A 2.3 kg cleaning robot drives on two wheels, over hard floors that its own mop has wetted and over the edges of rugs. This part gives them their grip.

- The ABS hub is a drum 49 mm in diameter and 19 mm wide. Twelve studs, 4 mm wide and 0.7 mm high, stand round its middle.
- The axle runs 31 mm above the floor.
- As the suspension swings, the nearest wall of the wheel well comes to 31.6 mm from the axle. The well is 22.7 mm wide. On the wheel's outer side the gear case, which swings with it, stands only 0.8 mm from the end of the drum.
- Load: 6.4 N at least, and 25 N with all the weight on one wheel.
- Drive: up to 0.35 N m, in both directions. It must never creep on the hub or come off.
- 100,000 a year.

The axle height fixes the diameter at 62 mm, which leaves 0.6 mm to the well at the tightest point of the swing. A tyre stretched over the drum could grow or walk, and would soon rub. So it is moulded straight over the hub, in a TPE grade that bonds to ABS. The studs sink into it and hold it even if the bond lets go.

The tread has two rows of 24 blocks, staggered by half a pitch. While one row crosses a groove, the other has a block on the floor, so the wheel runs evenly. The grooves are 3.4 mm wide and 1.6 deep: they take up water and give edges that bite on a rug. Under them 4.9 mm of rubber remains to cushion the load.

The mould parts between the two rows, and the tread falls away by one degree to each side so that it releases.

The part in CadQuery (millimetres):

```python
"""Tyre. Two rows of blocks, half a pitch apart. It is moulded over the hub, in a grade that bonds to ABS.
z runs along the axle, out of the robot, from the gear case's inner face (CASE_Y); the tyre lies from -19.8 to -0.8."""

import math
import cadquery as cq

DRAFT = 0.6
AXLE_Z = 31
WHEEL_D, WHEEL_W, WHEEL_Y, HUB_D, TREAD_BLOCKS = 2 * AXLE_Z, 19, 92.5, 49, 24
CASE_Y = 102.8

WHEEL_MIDDLE = WHEEL_Y - CASE_Y


def frustum(length, width, height, taper):
    """A centred block, length by width at its foot, that narrows upwards by the taper."""
    inset = height * math.tan(math.radians(taper))
    return cq.Workplane("XZ").wedge(length, height, width, inset, inset, length - inset, width - inset)


def around(tool, radius, start, count):
    """Copies of a tool, evenly spaced about the axle."""
    return cq.Workplane("XY").polarArray(radius, start, 360, count).eachpoint(lambda loc: tool.val().moved(loc), True)


carcass, step = WHEEL_D - 3.2, 360 / TREAD_BLOCKS
half = WHEEL_W / 2

# studs key the tyre; they are 1.4 x 4 at the tyre's middle and reach 1 past it
spread = 2 * math.tan(math.radians(3))
stud = frustum(1.4 + spread, 4 + spread, 2.5, 3).translate((0, 0, 0.25))

# grooves are 8 x 3.4 at the tyre's middle and widen towards its edge; they reach 1 past both
flare = 2 * (half + 1) * math.tan(math.radians(1))
groove = (
    frustum(8 + flare, 3.4 + flare, half + 2, 1)
    .rotate((0, 0, 0), (1, 0, 0), 180)
    .translate((0, 0, half / 2))
)


def block_row(turn):
    """One row of blocks, from the tyre's middle up, with a groove at the angle turn."""
    return (
        cq.Workplane("XZ")
        .polyline(
            [
                (HUB_D / 2, 0),
                (WHEEL_D / 2, 0),
                (WHEEL_D / 2 - half * math.tan(math.radians(1)), half),
                (HUB_D / 2 - half * math.tan(math.radians(DRAFT)), half),
            ]
        )
        .close()
        .revolve(360, (0, 0), (0, 1))
        .rotate((0, 0, 0), (0, 0, 1), turn)
        .cut(around(groove, carcass / 2 + 4, turn, TREAD_BLOCKS), clean=False)
        .cut(around(stud, HUB_D / 2, 0, 12), clean=False)
    )


tyre = (
    block_row(step)
    .rotate((0, 0, 0), (1, 0, 0), 180)
    .union(block_row(step / 2), clean=False)
    .translate((0, 0, WHEEL_MIDDLE))
)

result = tyre
```
